- Lower of two plates that hold a drone propeller's two folding blades.
- Datum: the rotor's axis, on the flat 90 mm motor boss below the plate.
- Four M6 screws on 57 × 44 mm pass through into the boss. On top, the upper plate's 12.6 mm posts stand round them.
- The motor shaft's head, 34 mm across and 3 mm high, stands up in the middle.
- Each blade pivots 57.5 mm from the axis on a bush, whose lower end is 10.96 mm across and 2 mm long. A 42 mm washer lies round it on the plate; a nut with a 16 mm washer sits below.
- Each blade pulls outward with about 5 kN, shared by both plates, and lifts 275 N.
- 480 a year, outdoors.

Each plate takes 2.5 kN from each blade, and the two pulls meet in the middle. A flat plate does this best, laser-cut from 3 mm 7075. At 3 mm it is level with the shaft's head, which sits in a 34.3 mm hole.

The pull finds its smallest section across this hole. With the plate 72 mm wide there, 113 mm² remain, and the pull gives 22 MPa. Bending from the lift is the larger load, at an estimated 150 MPa still to be tested. The bush's short end presses on its hole with about 130 MPa.

These two 11 mm holes set the blades' positions and so the rotor's balance. I cut them small and ream them; a laser edge alone would not seat a bush well. The screw holes are plain 6.6 mm clearance.

The ends are rounded at 27 mm from each pivot, so each washer lies fully on the plate with 6 mm to spare.

CAD program (CadQuery, mm):

```python
"""Lower blade clamp."""

from math import cos, radians, sin
import cadquery as cq

CLEAR = {3: 3.4, 4: 4.5, 5: 5.5, 6: 6.6, 8: 9, 12: 12.5, 16: 16.2}  # ISO 273 clearance holes; panel holes from 12
SHAFT_HEAD_D = 34
PIVOT_X = 57.5
CLAMP_POSTS = [(x, y) for x in (-28.5, 28.5) for y in (-22, 22)]
LOWER_CLAMP_T = 3
CLAMP_END_R = 27
BUSH_PILOT_D = 11

PIVOTS = [(-PIVOT_X, 0), (PIVOT_X, 0)]


def clamp_plan(waist):
    x, y = PIVOT_X + CLAMP_END_R * cos(radians(65)), CLAMP_END_R * sin(radians(65))
    return (
        cq.Workplane("XY")
        .moveTo(x, -y)
        .threePointArc((PIVOT_X + CLAMP_END_R, 0), (x, y))
        .threePointArc((0, waist), (-x, y))
        .threePointArc((-PIVOT_X - CLAMP_END_R, 0), (-x, -y))
        .threePointArc((0, -waist), (x, -y))
        .close()
    )


clamp = clamp_plan(CLAMP_END_R + 9).extrude(LOWER_CLAMP_T)
for d, points in ((SHAFT_HEAD_D + 0.3, [(0, 0)]), (CLEAR[6], CLAMP_POSTS), (BUSH_PILOT_D, PIVOTS)):
    clamp = clamp.cut(cq.Workplane("XY").pushPoints(points).circle(d / 2).extrude(LOWER_CLAMP_T))

result = clamp
```
